Two of a drone's four rotors turn clockwise seen from above, each with two folding blades, so 100 craft need 400 of these a year. A blade swings on a 10.95 mm bush 27 from the shaft, in a gap of 9 between a washer and an O-ring with its shim, and must fold 90 degrees either way past a hub boss 29 in diameter. It has to lift 21.5 N at 3,650 rpm and 48 N at 5,400 rpm, match its partner in weight, and stand salt air and showers; the next rotor's shaft is 672 away.

Lift wants a long blade, and the neighbouring rotor limits it. The tip lies 278 mm from the pivot, 305 from the shaft, which leaves 62 mm between discs.

The blade is moulded in PA6-GF30: 400 a year, equal in shape and weight, repay a tool. The chord peaks at 47 mm, 44 in plan, and narrows toward the tip, while the slope falls from 0.35 to 0.13 as the speed rises outward. The trailing edge is 0.8 mm blunt so that it fills.

At 5,400 rpm a 36 g blade centred 130 mm out pulls 0.036 × 0.130 × 565² = 1,500 N. The lug is 24 mm wide and 9 mm high at its 11.05 mm bore. About 94 mm² remains beside the bore, so the mean stress is 16 MPa, with more at the bore's edge.

The lug's 12 mm radius clears the hub boss by 0.5 mm as it folds. Its raised faces taper from 19 to 18 mm for release.

The model, in build123d:

```python
"""Blade CW. The origin is on the pivot's axis, 27 from the shaft, at half the lug's height; x runs to the tip, z up."""

import functools
import math
from build123d import *

Z = Vector(0, 0, 1)
BLADE_LUG_W = 24
BLADE_NECK = 5
BLADE_LUG, BLADE_LUG_D, BLADE_BORE = 9, 19, 11.05  # the bore's edge bears 23 MPa in hover and 50 at full speed, a pull of 1,500 N
BLADE_EDGE = 0.8  # blunt trailing edge
BLADE_ROWS = [(8, 8, -8, 4.2, 0, 0), (18, 11, -11, 4.8, 0.05, 0), (30, 12.5, -18, 5, 0.24, 0.5), (45, 15, -27, 4.8, 0.35, 1),
              (68, 17, -27, 4.4, 0.35, 2), (103, 18, -24, 4, 0.29, 3), (148, 17, -21, 3.4, 0.225, 3.5), (193, 14, -18, 2.8, 0.185, 3),
              (230, 10, -16, 2.3, 0.16, 1), (255, 7, -14, 1.9, 0.145, -1.5), (270, 3, -12, 1.6, 0.135, -3.5), (278, -3, -11, 1.3, 0.13, -5)]
FROM_BASE = (Align.CENTER, Align.CENTER, Align.MIN)
CUT = Mode.SUBTRACT


def across_x(x):
    return Plane.YZ.offset(x)


def slot(plane, start, end, width):
    with BuildSketch(plane) as sketch:
        SlotCenterPoint(((start[0] + end[0]) / 2, (start[1] + end[1]) / 2), end, width)
    return sketch.sketch


def about(size):
    return -size / 2, size / 2


def through(places, diameter, z=(-1, 10)):
    with Locations(*[(x, y, z[0]) for x, y in places]):
        Cylinder(diameter / 2, z[1] - z[0], align=FROM_BASE, mode=CUT)


def mean_line(row, hand, share):
    """y and z of a blade section's cambered mean line, at that share of the chord behind the leading edge."""
    _, lead, trail, _, slope, rise = row
    y = lead + (trail - lead) * share
    return hand * y, rise + slope * y + min(0.16, slope) * (lead - trail) * share * (1 - share)


def aerofoil(row, hand):
    def flank(share, side):
        y, z = mean_line(row, hand, share)
        return y, z + side * ((row[3] - 0.4 * BLADE_EDGE) * 1.3 * math.sqrt(share) * (1 - share) + BLADE_EDGE / 2 * share)

    shares = (0.02, 0.08, 0.2, 0.4, 0.6, 0.8, 1)
    with BuildSketch(across_x(row[0])) as section:
        with BuildLine():
            skin = [flank(s, 1) for s in shares[::-1]] + [flank(0, 0)] + [flank(s, -1) for s in shares]
            add(Edge.make_spline([Vector(p) for p in skin], parameters=[-math.sqrt(s) for s in shares[::-1]] + [0] + [math.sqrt(s) for s in shares]))
            Line(skin[-1], skin[0])
        make_face()
    return section.sketch


@functools.cache
def blade(hand):
    with BuildPart() as part:
        loft([aerofoil(row, hand) for row in BLADE_ROWS])
        extrude(slot(Plane.XY, (0, 0), (9, 0), BLADE_LUG_W), BLADE_NECK / 2, both=True)
        for side in (1, -1):
            with Locations(Plane((0, 0, side * BLADE_NECK / 2), z_dir=Z * side)):
                Cone(BLADE_LUG_D / 2, BLADE_LUG_D / 2 - 0.5, (BLADE_LUG - BLADE_NECK) / 2, align=FROM_BASE)
        through([(0, 0)], BLADE_BORE, about(BLADE_LUG))
    return part.part


result = blade(-1)
```
